An electronics box in an outdoor robot needs a cover that keeps out dust and splashes and can be opened for service. The box is 464 mm long, 316 mm wide at the front and 172 mm at the rear, with a flat rim 21 mm wide round it and a 3 mm foam strip on the rim. Fourteen M4 nuts stand 2 mm proud of the rim, 15 mm outside the walls: five a side, at 23 to 443 mm from the front in steps of 105 mm; two before the front, 55 mm off the centreline; two behind the rear, 40 mm off it.

The cover carries, by distance from the front and offset to the left: two snap-in vents for 68 mm square openings, at 206/33 and 398/−36 mm; an antenna with an M16 stud at 348/50 mm; and an air duct held by two M4 screws, 55 mm before and behind the first vent. 100 a year.

The nut heads act as stops: the cover lands on them and squeezes the foam from 3 to 2 mm, however hard the screws are pulled. So the cover can be a plain flat sheet without a formed edge, laser-cut from 1.5 mm aluminium.

Its outline follows the rim, with large corner radii. Fourteen 4.5 mm holes match the nuts. No two neighbouring screws are more than about 120 mm apart, which limits how far the sheet can bow up between them off the foam.

The two 68 mm openings have 2 mm corners for the snap-in vents. The antenna gets a 16.2 mm hole. The duct's two holes are 5.4 mm, not 4.5, because they take M4 press nuts from below; the duct then comes off from above while the cover stays shut.

CAD program (FreeCAD, mm):

```python
"""Box lid. The box's front is at y = 182; y runs to the rear, x to the left, and z = 0 is the lid's underside."""

import math
import FreeCAD as App
import Part
from FreeCAD import Vector

THIN = 1.5
BOX_Y = (182, 646)
BOX_X = (158, 86)
BOX_TAPER = (BOX_X[0] - BOX_X[1]) / (BOX_Y[1] - BOX_Y[0])
BOX_RIM = 21
LID_SCREWS = [*((s * (BOX_X[0] - (y - BOX_Y[0]) * BOX_TAPER + 15), y) for y in range(205, 626, 105) for s in (1, -1)),
              *((s * x, y) for x, y in ((55, BOX_Y[0] - 15), (40, BOX_Y[1] + 15)) for s in (1, -1))]
TRAY_AT = (33, 388)
FILTERS_AT = (TRAY_AT, (-36, 580))
FILTER_CUTOUT = 68
ANTENNA_AT = (50, 530)
DUCT = (88, 96)
DUCT_SCREWS = [(FILTERS_AT[0][0], FILTERS_AT[0][1] + s * (DUCT[1] / 2 + 7)) for s in (1, -1)]


def round_corners(plate, r):
    """The plate with its upright edges rounded."""
    return plate.makeFillet(r, [e for e in plate.Edges if e.BoundBox.ZLength > THIN / 2])


def holes(points, d):
    """Cutters for round holes through the lid."""
    return [Part.makeCylinder(d / 2, THIN + 2, Vector(x, y, -1)) for x, y in points]


def box_plate(grow):
    """A plate with the box's plan, grown on all sides."""
    y0, y1 = BOX_Y[0] - grow, BOX_Y[1] + grow
    x0, x1 = (BOX_X[0] - (y - BOX_Y[0]) * BOX_TAPER + grow * math.hypot(1, BOX_TAPER) for y in (y0, y1))
    corners = [Vector(x0, y0, 0), Vector(x1, y1, 0), Vector(-x1, y1, 0), Vector(-x0, y0, 0)]
    plan = Part.Face(Part.makePolygon([*corners, corners[0]]))
    return round_corners(plan.extrude(Vector(0, 0, THIN)), 14 + grow)


cutters = []
for x, y in FILTERS_AT:
    corner = Vector(x - FILTER_CUTOUT / 2, y - FILTER_CUTOUT / 2, -1)
    cutters.append(round_corners(Part.makeBox(FILTER_CUTOUT, FILTER_CUTOUT, THIN + 2, corner), 2))
cutters += holes(LID_SCREWS, 4.5)
cutters += holes([ANTENNA_AT], 16.2)
cutters += holes(DUCT_SCREWS, 5.4)

result = box_plate(BOX_RIM).cut(cutters)
Part.show(result)
```
